A levelling foot on an M16 x 2 screw, 300 mm long, steadies a glazing robot through its stabiliser arm. The arm is a level square tube, 50 mm outside with 4 mm walls, bored 24 mm straight through top and bottom. The part gives the screw its thread in the arm and takes the foot's push, up to 5 kN upward, while the screw is turned by a knob above. A plate with a 32 mm hole surrounds the upper bore. Mud and rain reach the thread; 200 pieces are needed yearly.

The push is upward, so the part goes in from below and bears on the tube's underside with a flange. The flange is 32 mm across and 5 mm thick. Around the 24 mm bore it has 352 mm² of contact: 5,000 / 352 = 14 MPa, so the welds only keep the nut in place.

An ordinary nut on one wall would let the long screw wobble. The body therefore runs through both walls, 23.8 mm in diameter, and is threaded over its whole 56 mm, three and a half times the screw's diameter. Its top stands 1 mm above the tube with a small chamfer, inside the plate's hole, where it can be welded.

It is a plain lathe part in S355, drilled and tapped in the same setting. That steel welds well to the arm. The upper weld lies less than 4 mm from the thread and can tighten it, so an M16 tap is run through once more after welding.

Nothing on the part keeps mud and rain out, and the bare thread would rust and seize. So the thread is filled with water-resistant grease before the screw goes in. In service, mud is brushed off the screw below the arm before the foot is wound up. Once a month, with the foot up, the screw is wiped and greased above the arm, and winding it down carries fresh grease through the nut. The thread relies on this care, so it belongs in the robot's manual.

The part in FreeCAD (millimetres):

```python
"""Jack nut."""

import FreeCAD as App
import Part
from FreeCAD import Vector


def half_section(*corners):
    """The section (radius, z) of a round piece, to revolve about Z."""
    points = [Vector(r, 0, z) for r, z in corners]
    return Part.Face(Part.makePolygon(points + points[:1]))


# The bare thread is filled with water-resistant grease before the screw goes in
nut = half_section(
    (8, -5), (16, -5), (16, 0), (11.9, 0), (11.9, 50), (11.4, 51), (8, 51)
).revolve(Vector(0, 0, 0), Vector(0, 0, 1), 360)

result = nut
Part.show(result)
```
